Inside a robot joint, one plate has to hold two encoder read heads, the brake's solenoid and a bush. Angles and radii are from the joint's axis.

It rests on three pillars with M3 threads, at 52 mm radius and 30°, 150° and 270°; board standoffs screw in from above. The read heads lie on top at 157° and 337°, centred on 31.5 mm radius. Each is 12 × 13 mm and has two M2 screws at 34.5 mm, 4 mm either side of its centre line. The solenoid, 16 mm across, stands on top at 90° and 39 mm radius; its M8 × 0.75 nose is 7 mm long and takes a 4 mm nut below. It pushes with 7 N. The bush is 25 mm outside and sits on the axis.

The motor shaft spins 0.5 mm below the plate. A heat sink stands beyond 38.5 mm radius from 283° to 323°. Quantity: 10,000 a year.

Everything sits on one level, so a flat blank does the job: 2 mm galvanised steel, stamped in one piece and tapped. The thickness gives the M2 screws five turns of thread, and leaves 1 mm of the solenoid's nose beyond its nut.

The outline is a disc of 31 mm radius with an arm to each load. The pillars' arms are 10 mm wide. The solenoid's is 17 mm, so its whole foot is supported. The read heads' arms are 18 mm wide and reach 41 mm, past the heads' outer edge. Between the arms the plate stays at 31 mm, which clears the heat sink and leaves room for leads. The corners where arms meet disc are rounded by 2 mm.

The middle hole is 25 mm for the bush. Holes of 3.2 mm take the standoffs' studs. Nothing is formed downward, because the shaft spins only 0.5 mm below.

The part in OpenSCAD (millimetres):

```openscad
// Size 4 encoder plate.

$fn = 96;

PLATE = 2;
PILLAR_ANGLES = [30, 150, 270];
BRAKE_ANGLE = 90;
OUTPUT_READER_ANGLE = 337;
OUTPUT_READER_ANGLES = [OUTPUT_READER_ANGLE, OUTPUT_READER_ANGLE - 180];  // the mean of two opposite heads is free of the ring's side shift
PIN_HEAD = 12;
READER_SCREWS = [[4.5, -4], [4.5, 4]];
RING_SHOULDER = 0.5;
SOLENOID_D = 16;
SOLENOID_THREAD = [8, 0.75];

tube_r = 11;  // the cable tube under the output encoder's ring
ring_r = 30;
pillar_r = 52;
pin_r = ring_r + PIN_HEAD / 2 + 3;
tube_body_r = tube_r + RING_SHOULDER;
fillet_r = 2;

// angle, reach, width
arms = concat(
    [for (a = PILLAR_ANGLES) [a, pillar_r, 10]],
    [[BRAKE_ANGLE, pin_r, SOLENOID_D + 1]],
    [for (a = OUTPUT_READER_ANGLES) [a, ring_r + 2, 18]]
);

// Places on a circle, each with its x pointing outward.
module around(r, angles) {
    for (a = angles)
        rotate(a) translate([r, 0]) children();
}

module arm(angle, reach, width) {
    rotate(angle) hull() {
        circle(d = width);
        translate([reach, 0]) circle(d = width);
    }
}

module plate_threads() {
    around(ring_r, OUTPUT_READER_ANGLES)
        for (p = READER_SCREWS)
            translate(p) circle(1);
}

// Each arm is filleted where it leaves the disc, not where it meets another arm.
module outline() {
    for (a = arms)
        offset(r = -fillet_r) offset(delta = fillet_r) {
            circle(ring_r + 1);
            arm(a[0], a[1], a[2]);
        }
}

linear_extrude(PLATE)
    difference() {
        outline();
        circle(tube_body_r + 1);
        around(pillar_r, PILLAR_ANGLES) circle(1.6);
        around(pin_r, [BRAKE_ANGLE]) circle(SOLENOID_THREAD[0] / 2 + 0.1);
        plate_threads();
    }
```
